- Ends one leg of a camera yoke and carries a bearing of the camera's tilt axis. The same part serves left and right.
- Datum: the tilt axis at the block's inner face; z outward, x up the leg.
- Leg: tube 10 mm outside and 9 mm inside, its axis at z 5.5, ending at x 12. It has a 2 mm cross hole at x 19, parallel to y.
- Bearing 4 × 9 × 4, fitted from outside, with its inner face at z 1.
- On one side a fixed gear sits from z 11 to 14. It has a 12 mm bore and four 2.4 mm screw holes on a 17 mm circle.
- The cradle's boss turns 1 mm inside the inner face.
- Loads: 12 N from the cradle on landing; up to 0.85 N m about the tilt axis through the gear.
- 200 a year.

Drive torque enters at the gear and leaves through the leg, so the joint with the tube matters most. I put a plug inside the tube, 8.8 mm across and 13 mm long, with 0.1 mm of adhesive round it. A 2 mm dowel sets its angle. At the dowel's hole the plug sees 850 / 41 mm³ = 21 MPa, within what sintered nylon bears.

The body is a 23 mm disc, 11 mm thick, which puts the gear at its height. An 11.8 mm spigot rises 1.5 mm beyond it to centre the gear. Four pilot holes, 7.2 mm deep, take thread-forming screws. On the other side of the yoke they stay empty, which costs less than a second design.

The bearing slips into a 9.02 mm seat against a 1 mm lip. The seat and the dowel's hole are reamed in one jig after sintering, so the tilt axis lies square to the dowel.

CAD program (OpenSCAD, mm):

```openscad
// Pivot block. Ends the yoke and carries a tilt bearing; z runs outward along the tilt axis, x up the tube.

$fn = 96;
eps = 0.01;

GLUE = 0.1;  // thickness of a bond line
PIN_PRESS = 0.03;  // a dowel's hole in nylon is reamed so much smaller
PILOT_22 = 1.7;
BEARING_D = 9;
BONDED_SEAT = BEARING_D + 0.02;
SPACER_T = 1;
YOKE_D = 10;
YOKE_WALL = 0.5;
BLOCK_NECK = 12;
YOKE_PIN_D = 2;
BLOCK_PIN_X = 19;
GEAR_PILOT = 12;
GEAR_PCD = 17;
BOSS_D = 24;
BLOCK_T = 11;
LIP_HOLE = 7.6;

// Seat for a 684 bearing that is bonded in from outside, against a lip on the wall's inner face at z = 0.
module bearing_room(wall) {
    r = BONDED_SEAT / 2;
    lip = LIP_HOLE / 2;
    rotate_extrude()
        polygon([
            [0, -eps], [lip, -eps], [lip, SPACER_T], [r, SPACER_T],
            [r, wall - 0.3], [r + 0.3, wall], [r + 0.3, wall + eps], [0, wall + eps]
        ]);
}

BLOCK_WALL = BLOCK_T + 1.5;
GEAR_SCREW_DEPTH = 7.2;

plug = YOKE_D / 2 - YOKE_WALL - GLUE;
plug_length = 13;
plug_chamfer = 0.6;

module yoke_plug() {
    rotate_extrude()
        polygon([
            [0, -eps], [plug, -eps], [plug, plug_length - plug_chamfer],
            [plug - plug_chamfer, plug_length], [0, plug_length]
        ]);
}

difference() {
    union() {
        linear_extrude(BLOCK_T) {
            circle(BOSS_D / 2 - 0.5);
            translate([0, -(YOKE_D + 1) / 2])
                square([BLOCK_NECK, YOKE_D + 1]);
        }
        cylinder(r = GEAR_PILOT / 2 - GLUE, h = BLOCK_WALL);
        translate([BLOCK_NECK, 0, BLOCK_T / 2])
            rotate([0, 90, 0])
                yoke_plug();
    }

    bearing_room(BLOCK_WALL);

    for (k = [0:3])
        rotate(45 + 90 * k)
            translate([GEAR_PCD / 2, 0, BLOCK_T - GEAR_SCREW_DEPTH])
                cylinder(d = PILOT_22, h = GEAR_SCREW_DEPTH + eps);

    // the yoke's dowels all lie along y
    translate([BLOCK_PIN_X, 0, BLOCK_T / 2])
        rotate([90, 0, 0])
            cylinder(d = YOKE_PIN_D - PIN_PRESS, h = YOKE_D, center = true);
}
```
